Datum: the centre of a drone's equipment cage; x across, y along.

- Job: closes the cage and carries the 17.5 kg battery on top.
- Room between the cage's walls: 331 x 347 mm.
- Threaded M4 blocks support it at (±159.5, ±159.5), (±159.5, ±75) and (-7, ±70).
- An upright divider, 2 mm thick, stands below x = 0. Its two tabs, 20 mm long, come up at y = ±125 and locate this part.
- The battery rests on two rails, from 91.5 to 112.5 mm either side of x = 0, and on a 24 mm wide runner centred at x = -7. The rails take M4 screws at x = ±101, y = ±48 and ±140.
- The aircraft is carried by hand, so weight matters.
- 100 a year.

All the load comes down in three strips: the two rails and the runner above the divider. A flat plate can do this, and metal is needed only along those strips and out to the screws. I take 2 mm 6061 sheet, laser-cut and anodised, with no bends.

It measures 330.7 x 346.7 mm, which leaves 0.15 mm at each wall. Two slots of 2.3 x 20.3 mm drop over the divider's tabs, and 4.5 mm holes meet the blocks and rails.

Between runner and rails nothing bears on the plate, so six windows of 46 x 56 mm open it there and save 76 g. Their 16 mm corner radii avoid sharp notches. Towards the sides, twelve sloping slots, 15 mm wide, and two triangles lighten it further. The slots start 4 mm inboard of the rails, which bridge them between the rail screws, and leave diagonal struts that keep the plate stiff in its plane.

The model, in CadQuery:

```python
"""Cage top."""

import math

import cadquery as cq

SIDES = (1, -1)
CLEAR = {3: 3.4, 4: 4.5, 5: 5.5, 6: 6.6, 8: 9}
PLATE = 2
PANEL_T = 1.5
TAB_L = 20
SLOT_PLAY = 0.3
CAGE_W = 334
CAGE_L = 350
SLAT_W = 15
SLAT_PITCH = 43.5
SLAT_FIRST = 22.5
SLAT_RUN = 28
GUSSET = (39, 34)
TOP_SLATS = (95, 142)
CUBE = 12
CUBE_Z_HOLE = 14
CUBE_X = CAGE_W / 2 - PANEL_T - CUBE / 2
CUBE_Y = CAGE_L / 2 - PANEL_T
EDGE_SCREW_Y = 75
DIVIDER_TABS, DIVIDER_SCREW_Y, DIVIDER_BLOCK_X = (-125, 125), 70, -(PLATE + CUBE) / 2
RAIL_SCREW_X = 101
RAIL_SCREWS = (-140, -48, 48, 140)


def slats(rows, turn=0):
    """A herringbone of slots, with a triangle in the middle of each row; rows: from where to where the slots rise."""
    rise = rows[1] - rows[0]
    length = math.hypot(SLAT_RUN, rise) + SLAT_W
    edge = rows[1] + SLAT_W / 2
    pattern = cq.Workplane("XY")
    for up in SIDES:
        for side in SIDES:
            centres = [
                (side * (SLAT_FIRST + k * SLAT_PITCH + SLAT_RUN / 2), up * sum(rows) / 2)
                for k in range(3)
            ]
            angle = math.degrees(math.atan2(up * rise, side * SLAT_RUN))
            pattern = pattern.pushPoints(centres).slot2D(length, SLAT_W, angle).extrude(PLATE)
        gusset = (
            cq.Workplane("XY")
            .polyline([(0, up * (edge - GUSSET[1])), (GUSSET[0] / 2, up * edge), (-GUSSET[0] / 2, up * edge)])
            .close()
            .extrude(PLATE)
            .edges("|Z")
            .fillet(4)
        )
        pattern = pattern.union(gusset)
    return pattern.rotate((0, 0, 0), (0, 0, 1), turn)


# under the battery
battery_openings = (
    cq.Workplane("XY")
    .rarray(94, 84, 2, 3)
    .rect(46, 56)
    .extrude(PLATE)
    .edges("|Z")
    .fillet(16)
)

screws = [(sx * CUBE_X, sy * y) for sx in SIDES for sy in SIDES for y in (CUBE_Y - CUBE_Z_HOLE, EDGE_SCREW_Y)]
screws += [(DIVIDER_BLOCK_X, s * DIVIDER_SCREW_Y) for s in SIDES]
screws += [(s * RAIL_SCREW_X, y) for s in SIDES for y in RAIL_SCREWS]

panel = (
    cq.Workplane("XY")
    .rect(CAGE_W - 2 * PANEL_T - SLOT_PLAY, 2 * CUBE_Y - SLOT_PLAY)
    .extrude(PLATE)
    .edges("|Z")
    .fillet(1)
    .faces(">Z")
    .workplane(origin=(0, 0, PLATE))
    .pushPoints([(0, y) for y in DIVIDER_TABS])
    .rect(PLATE + SLOT_PLAY, TAB_L + SLOT_PLAY)
    .cutThruAll()
    .pushPoints(screws)
    .hole(CLEAR[4])
    .cut(slats(TOP_SLATS, 90))
    .cut(battery_openings)
)

result = panel
```
